Ten rollers on a vehicle's conveyor deck end at this piece. x is right and y rear from the drive axle, z is height above the floor.

- Inner face at x = 323. Roller axles take M6 screws at z = 835, every 75 mm from y = −305 to 370.
- Worst load: 490 N down at the last roller.
- Two 3 mm cross beams meet it at y = −95 to −92 and 82 to 85, with 20 mm tabs at z = 765. A 30 mm square tube passes at y = 300, z = 785. A front plate's tab meets it at y = −384 to −381, z = 878.
- Rail posts with 5 mm spigots: y = −349, 71, 391, z = 865. M4 guide screws: y = −260, −110, 110, 220, z = 872. An M4 tub screw: y = −374, z = 835.
- Tub posts with 8 mm spigots end at z = 700, at x = 300, y = ±290.
- The tub's rear wall is at y = 405 up to z = 836.
- Wet, wiped daily. 40 a year.

Everything on this side of the deck hangs on one sheet, so one laser-cut blank sets all positions together. Stainless 304 stands the water and welds to beams, tube and posts.

The last roller overhangs the rear beam by 285 mm: 490 N × 0.285 m = 140 Nm. The plate is 163 mm deep and 3 mm thick. With the beam's slot taken out, it sees about 14 MPa. That leaves room for three large windows, which save weight.

Beams, front plate and tube sit in slots with 0.2 mm of play, so the frame locates itself for welding. Two feet, 40 mm wide, are folded inward at z = 700 to 703 for the tub posts. They save separate brackets.

Below z = 838 the rear edge stops at y = 402.5, clear of the tub's wall. Above it, the plate runs on to 416.5 to support the rail near its end.

The part in CadQuery (millimetres):

```python
"""Right side plate."""

import cadquery as cq

SIDES = (-1, 1)  # left and right, or front and rear
CLEAR = {3: 3.4, 4: 4.5, 5: 5.5, 6: 6.6, 8: 9, 10: 11}  # ISO 273 clearance holes
WALL = 3
SHEET_T = 3
TAB_W = 20
TAB_PLAY = 0.2
POST_SPIGOT = 5  # of the welded posts
COLUMN_TOP = 700
FACE_Y = -5
TUB_Z = 677
THRESHOLD_Z = 836
TUB_FEET = [(300, b * 290) for b in SIDES]
TUB_NOSE = 8
TUB_SCREW = (-374, 835)
DECK_X, DECK_FRONT, DECK_REAR, DECK_LOW, DECK_TOP = 323, -381, 418, 735, 898
DECK_OUT = DECK_X + SHEET_T
RAIL_T = 1.5
RAIL_SCREWS_Y, RAIL_SCREW_Z = (-349, 71, 391), 865
GUIDE_Z = 872
GUIDE_SCREWS = (-260, -110, 110, 220)
FRONT_TAB_Z = 878
BEAM_H = 100
BEAM_WEB = 87
BEAM_TOP = COLUMN_TOP + BEAM_H
BEAM_TAB_Z = 765
SIDE_WINDOWS = [(*y, DECK_LOW + 18, BEAM_TOP - 5) for y in ((-350, -220), (-70, 60), (330, 385))]
ROLLER_TOP = 850
ROLLER_D = 30
ROLLER_PITCH = 75
ROLLER_COUNT = 10
ROLLER_Z = ROLLER_TOP - ROLLER_D / 2
ROLLER_Y = [370 - k * ROLLER_PITCH for k in range(ROLLER_COUNT)]
STOP_Y = 315
STOP_TUBE = 30
STOP_TUBE_WALL = 1.5
TUB_POST = 20


def window_of(y0, y1, z0, z1, radius):
    """A rounded block through the thickness of the plate."""
    return (
        cq.Workplane("XY")
        .box(SHEET_T, y1 - y0, z1 - z0, centered=False)
        .edges("|X")
        .fillet(radius)
        .translate((DECK_X, y0, z0))
    )


FOOT_Z = TUB_Z + WALL + TUB_POST

front, rear = DECK_FRONT - SHEET_T, DECK_REAR - RAIL_T
deck_plane = cq.Workplane("YZ", origin=(DECK_X, 0, 0))

plate = (
    deck_plane
    .polyline([
        (front, DECK_LOW),
        (rear - 14, DECK_LOW),
        (rear - 14, THRESHOLD_Z + 2),
        (rear, THRESHOLD_Z + 2),
        (rear, DECK_TOP),
        (front, DECK_TOP),
    ])
    .close()
    .extrude(SHEET_T)
    .edges("|X")
    .fillet(1.5)
)

for x, y in TUB_FEET:
    foot = (
        cq.Workplane("XZ", origin=(0, y, 0))
        .moveTo(x - 14, FOOT_Z)
        .lineTo(DECK_OUT - 2 * SHEET_T, FOOT_Z)
        .tangentArcPoint((DECK_OUT, FOOT_Z + 2 * SHEET_T), relative=False)
        .lineTo(DECK_OUT, DECK_LOW + 5)
        .lineTo(DECK_X, DECK_LOW + 5)
        .lineTo(DECK_X, FOOT_Z + 2 * SHEET_T)
        .tangentArcPoint((DECK_X - SHEET_T, FOOT_Z + SHEET_T), relative=False)
        .lineTo(x - 14, FOOT_Z + SHEET_T)
        .close()
        .extrude(20, both=True)
    )
    plate = plate.union(foot)

plate = (
    plate
    .copyWorkplane(cq.Workplane("XY", origin=(0, 0, FOOT_Z)))
    .pushPoints(TUB_FEET)
    .circle((TUB_NOSE + 0.4) / 2)
    .cutBlind(SHEET_T)
)

plate = (
    plate
    .copyWorkplane(cq.Workplane("YZ", origin=(DECK_X, 0, 0)))
    .pushPoints([(y, ROLLER_Z) for y in ROLLER_Y])
    .circle(CLEAR[6] / 2)
    .cutBlind(SHEET_T)
    .pushPoints([(y, RAIL_SCREW_Z) for y in RAIL_SCREWS_Y])
    .circle((POST_SPIGOT + 0.4) / 2)
    .cutBlind(SHEET_T)
    .pushPoints([TUB_SCREW, *((y, GUIDE_Z) for y in GUIDE_SCREWS)])
    .circle(CLEAR[4] / 2)
    .cutBlind(SHEET_T)
    # seats of the beams, the front plate and the stop tube
    .pushPoints([(FACE_Y + s * (BEAM_WEB + SHEET_T / 2), BEAM_TAB_Z) for s in SIDES])
    .rect(SHEET_T + 2 * TAB_PLAY, TAB_W + 2 * TAB_PLAY)
    .cutBlind(SHEET_T)
    .pushPoints([((front - 1 + DECK_FRONT) / 2, FRONT_TAB_Z)])
    .rect(SHEET_T + 1 + 2 * TAB_PLAY, TAB_W + 2 * TAB_PLAY)
    .cutBlind(SHEET_T)
)

# the tube lies in the lower rear corner
plate = plate.cut(
    window_of(
        STOP_Y - STOP_TUBE - 2 * TAB_PLAY,
        STOP_Y,
        BEAM_TOP - STOP_TUBE,
        BEAM_TOP + 2 * TAB_PLAY,
        2 * STOP_TUBE_WALL,
    )
)
for window in SIDE_WINDOWS:
    plate = plate.cut(window_of(*window, 12))

result = plate
```
